The cleaning cloth of a window robot has a loop backing and is changed by hand. One fastening piece at each side of the wiper plate holds it. Datum: the plate's centre; x toward the side.
- The plate's underside is flat out to x = 127.5. A raised land fills its middle: half sizes 112 × 91, corner radius 37.
- Slots that must stay open begin at x = 124.1, near y = ±41, and at y = ±100, near x = 114.
- Screws in 7.6 mm wells at (115.5, ±82) must be reachable with the piece in place.
- The cloth lies 0.5 mm below the plate.
- The cloth's drag is 26 N, shared about equally by these two and two others at front and rear.
- Constantly damp, washed with cleaner.
- 120,000 a year.

Loop backing needs hooks, so this is self-adhesive hook tape, 1 mm thick, die cut to shape. Moulded hooks on the plate would complicate its tool and couldn't be replaced when worn. A recess of 0.5 mm in the plate would take the other half of the thickness and locate the strip.

I use the width there is. The strip runs from x = 104.5 to 123.5 and is 189 mm long. Its inner edge follows the land with 0.8 mm between them, so it is 10.7 mm wide in the middle and 19 mm at the ends. That leaves about 2,300 mm² of hooks for 6.5 N of drag, under 3 kPa in shear.

Two 9 mm holes stand over the screw wells, with 0.7 mm to spare all round for placing by hand. The outer corners are rounded by 1 mm.

The part in CadQuery (millimetres):

```python
"""Side strip."""

import cadquery as cq

HOOK_T = 1
PLATE_END = 104.5
LAND = (112, 91, 37)
SIDE_POSTS = [(115.5, y * 82) for y in (-1, 1)]
HOOK_EDGE = 122.5
HOOK_HOLE = 9


def square(x, y, r, grow=0):
    return (
        cq.Workplane("XY")
        .rect(2 * (x + grow), 2 * (y + grow))
        .extrude(HOOK_T)
        .edges("|Z")
        .fillet(r + grow)
    )


def side_strip():
    x0, x1 = PLATE_END, HOOK_EDGE + 1
    return (
        cq.Workplane("XY")
        .center((x0 + x1) / 2, 0)
        .rect(x1 - x0, 2 * 94.5)
        .extrude(HOOK_T)
        .edges("|Z")
        .fillet(1)
        .cut(square(*LAND, 0.8))
        .faces(">Z")
        .workplane(origin=(0, 0, 0))
        .pushPoints(SIDE_POSTS)
        .hole(HOOK_HOLE)
    )


result = side_strip()
```
